- Closes the back of a robot's joint drive, over its circuit board, and gives the limb's plastic covers something to be screwed to.
- Datum: the drive's axis and its rear face. Angles count from the right, with the cable plug at 90 degrees.
- Drive: 54 mm across; four M2.5 threads on a 48.5 circle, at 45 degrees and every 90.
- Board: 40 across, lying on the rear face.
- Plug: 16.8 wide, its top 6.9 above the face, lying from 17 to 25.5 off the axis. In some limbs it can only come from behind and then slide 5 mm inward.
- Covers: M3 screws from behind, 23.75 off the axis at 60, 120 and 270 degrees; and flat tabs on the two sides, 25 off the axis, each with an M3 screw 3.5 mm from the cap's back.
- Load: the robot's weight, 190 N, resting on one cover.
- 16,000 a year.

At 16,000 a year this is a job for a bar lathe with driven tools: a round cup turned from 6061, then notched and drilled.

- The rim is 6.5 mm thick, enough for the M2.5 screws and the covers' M3 threads along it. Its 41 mm bore clears the board by 0.5 all round.
- The cap is 8.5 high with a 1.5 floor. That leaves 7.0 inside for the board, and the plug lies 1.6 below the cap's back.
- The window is 17.4 wide and open to the back as well as the side, because the plug must drop in from behind.
- Two flats, 50 across, give the covers' tabs a face to lie on. Their M3 holes run through 4.5 mm of rim.
- Four notches, 2.7 deep, sink the 2.5 mm screw heads below the back, so that a cover can lie flat on it.

The model, in build123d:

```python
"""Drive cap 54. z = 0 is the drive's rear face, and the cap's back lies at z = -8.5."""

import math
from collections import namedtuple
from functools import cache
from build123d import *

X, Y, Z = Vector(1, 0, 0), Vector(0, 1, 0), Vector(0, 0, 1)
WAY = {"x": X, "y": Y, "z": Z}


def across(axis, at):
    """The sketch plane square to an axis. Its coordinates are y, z for "x"; x, z for "y"; x, y for "z"."""
    return Plane(WAY[axis] * at, Y if axis == "x" else X, -Y if axis == "y" else WAY[axis])


def polar(radius, angle, u=0.0, v=0.0):
    return u + radius * math.cos(math.radians(angle)), v + radius * math.sin(math.radians(angle))


def closed(bends):
    """A face from bends (start, middle, end) with straight lines between them; a sharp corner has no middle."""
    edges = []
    for (start, middle, end), following in zip(bends, bends[1:] + bends[:1]):
        if middle is not None:
            edges.append(Edge.make_three_point_arc(start, middle, end))
        if (following[0] - end).length > 1e-5:
            edges.append(Edge.make_line(end, following[0]))
    face = Face(Wire(edges))
    return face if face.normal_at().Z > 0 else -face


def outline(*corners):
    """A polygon of corners (u, v) or (u, v, radius)."""
    points, bends = [Vector(c[0], c[1]) for c in corners], []
    for k, (corner, p) in enumerate(zip(corners, points)):
        if len(corner) < 3 or not corner[2]:
            bends.append((p, None, p))
            continue
        a, b = (points[k - 1] - p).normalized(), (points[(k + 1) % len(points)] - p).normalized()
        half = math.acos(a.dot(b)) / 2
        reach = corner[2] / math.tan(half)
        bends.append((p + a * reach, p + (a + b).normalized() * corner[2] * (1 / math.sin(half) - 1), p + b * reach))
    return closed(bends)


def oblong(u0, u1, v0, v1, r=0.0):
    return outline((u0, v0, r), (u1, v0, r), (u1, v1, r), (u0, v1, r))


def belt(*wheels, inset=0.0):
    """The outline that a belt takes anticlockwise round wheels (u, v, radius); it runs inside those of negative radius."""
    wheels = [(u, v, r - inset) for u, v, r in wheels]
    normals = [math.degrees(math.atan2(b[1] - a[1], b[0] - a[0]) - math.acos((a[2] - b[2]) / math.dist(a[:2], b[:2]))) for a, b in zip(wheels, wheels[1:] + wheels[:1])]
    bends = []
    for k, (u, v, r) in enumerate(wheels):
        sweep = (normals[k] - normals[k - 1]) % 360 - 360 * (r < 0)
        start, middle, end = (Vector(polar(r, normals[k - 1] + sweep * f, u, v)) for f in (0, 0.5, 1))
        bends.append((start, middle if r else None, end))
    return closed(bends)


def lathe(corners, at=(0, 0, 0), along=Z):
    """A solid of revolution from corners (radius, height) or (radius, height, fillet) about the line through at."""
    return Plane(at, z_dir=along).location * Solid.revolve(Plane.XZ * outline(*corners), 360, Axis.Z)


def pad(sketch, axis, a, b, mode=Mode.ADD):
    extrude(across(axis, a) * sketch, b - a, dir=WAY[axis], mode=mode)


def pocket(sketch, axis, a, b):
    pad(sketch, axis, a, b, Mode.SUBTRACT)


def spin(corners, mode=Mode.ADD):
    revolve(Plane.XZ * outline(*corners), Axis.Z, mode=mode)


Hole = namedtuple("Hole", "at along d depth thread sink well fit blind", defaults=(0, 0, None, False, False))
PITCH = {2: 0.4, 2.5: 0.45, 3: 0.5, 4: 0.7, 5: 0.8}
CLEARANCE = {2: 2.4, 2.5: 2.9, 3: 3.4, 4: 4.5, 5: 5.5}
COUNTERBORE = {3: 6.2, 4: 7.5, 5: 9.5}
DRILL_POINT = 0.3  # length of a drill's point, in diameters


def plain(at, along, m, depth, well=0.0):
    return Hole(Vector(at), Vector(along), CLEARANCE[m], depth, well=(COUNTERBORE[m], well) if well else None)


def tapped(at, along, m, length, through=False):
    return Hole(Vector(at), Vector(along), m, length if through else length + 2 * PITCH[m], thread=length, blind=not through)


def hole_solid(h):
    r = h.d / 2
    if h.well:
        corners = [(0, -0.01), (h.well[0] / 2, -0.01), (h.well[0] / 2, h.well[1]), (r, h.well[1])]
    elif h.sink:
        corners = [(0, -0.01), (h.sink / 2 + 0.01, -0.01), (r, h.sink / 2 - r)]
    else:
        corners = [(0, -0.01), (r, -0.01)]
    if h.thread and h.blind:
        core = r - PITCH[h.d] / 2
        corners, r = corners + [(r, h.thread), (core, h.thread)], core
    return lathe(corners + ([(r, h.depth), (0, h.depth + 2 * r * DRILL_POINT)] if h.blind else [(r, h.depth + 0.01), (0, h.depth + 0.01)]), h.at, h.along)


def drill(holes):
    if holes:
        add([hole_solid(h) for h in holes], mode=Mode.SUBTRACT, clean=False)


def bolt_circle(plane, d, count, first, height=0.0):
    return [plane.from_local_coords((*polar(d / 2, first + k * 360 / count), height)) for k in range(count)]


CAP_NOTCH_W, CAP_NOTCH_DEPTH = 5.4, 2.7
DRIVE_PLUG_W = 16.8
SOCKET_SUNK = 10
Size = namedtuple("Size", "name case_d stator_d gear_d roller rows flange_d spigot_d output dowel_d carrier mount rim_d gear_length nest ring ball cap_screws ratio hexagon connector")
Connector = namedtuple("Connector", "socket plug body tongue")
PICO_LOCK = Connector("Drive socket", "Drive plug", (16, 7.6, 2), (13, 1.06, 4))  # Molex Pico-Lock 2.0, six poles
SMALL = Size("54", 54, 43, 42, (30, 41), 1, 34, 6, (3, 25), 3, (3, 15, 4), (3, 4, 48.5), 0, 15, 4.5, (26, 21), ("686", 6, 13), 4, 36, (5, 4), PICO_LOCK)
CAP_HEIGHT, CAP_FLOOR, CAP_RIM = 8.5, 1.5, 6.5
COVER_ANGLES = (60, 120, 270)  # tapped holes in the small cap, for covers
CAP_FLATS, FLAT_SCREW_DEPTH = 50, 3.5  # across the small cap's two flats, and from its back to the hole in each, for a cover's tab


def cap_circle(size):
    return (size.case_d + size.stator_d) / 2


def cap_points(size, height):
    return bolt_circle(Plane.XY, cap_circle(size), size.cap_screws, 180 / size.cap_screws, height)


def drive_cap_profile(s):
    r, floor = s.case_d / 2, CAP_FLOOR - CAP_HEIGHT
    return [(r - CAP_RIM, 0), (r, 0), (r, 0.5 - CAP_HEIGHT), (r - 0.5, -CAP_HEIGHT), (0, -CAP_HEIGHT), (0, floor), (r - CAP_RIM, floor)]


def drive_cap_holes(s):
    screws = [plain(p, Z, 2.5, CAP_HEIGHT - CAP_NOTCH_DEPTH) for p in cap_points(s, CAP_NOTCH_DEPTH - CAP_HEIGHT)]
    covers = [tapped((*polar(s.case_d / 2 - CAP_RIM / 2, a), -CAP_HEIGHT), Z, 3, CAP_HEIGHT, True) for a in COVER_ANGLES]
    tabs = [tapped((side * CAP_FLATS / 2, 0, FLAT_SCREW_DEPTH - CAP_HEIGHT), -X * side, 3, 5, True) for side in (1, -1)]
    return screws + ([] if s.rim_d else covers + tabs)


def socket_y(s):
    return s.case_d / 2 - SOCKET_SUNK


@cache
def make_drive_cap(s, holes=True):
    """The window in its rim takes the harness plug; in the small cap it is open to the back as well."""
    with BuildPart() as part:
        spin(drive_cap_profile(s))
        notch = belt((cap_circle(s) / 2, 0, CAP_NOTCH_W / 2), (s.case_d / 2 + 3, 0, CAP_NOTCH_W / 2))
        for k in range(s.cap_screws):
            pocket(Rot(0, 0, (k + 0.5) * 360 / s.cap_screws) * notch, "z", -CAP_HEIGHT, CAP_NOTCH_DEPTH - CAP_HEIGHT)
        pocket(oblong(-DRIVE_PLUG_W / 2 - 0.3, DRIVE_PLUG_W / 2 + 0.3, socket_y(s) - 0.5, s.case_d, 2.3), "z", 0, CAP_FLOOR * bool(s.rim_d) - CAP_HEIGHT)
        for side in () if s.rim_d else (1, -1):
            pocket(oblong(side * CAP_FLATS / 2, side * s.case_d, -s.case_d / 2, s.case_d / 2), "z", 0, -CAP_HEIGHT)
        drill(drive_cap_holes(s) if holes else ())
    return part.part


result = make_drive_cap(SMALL)
```
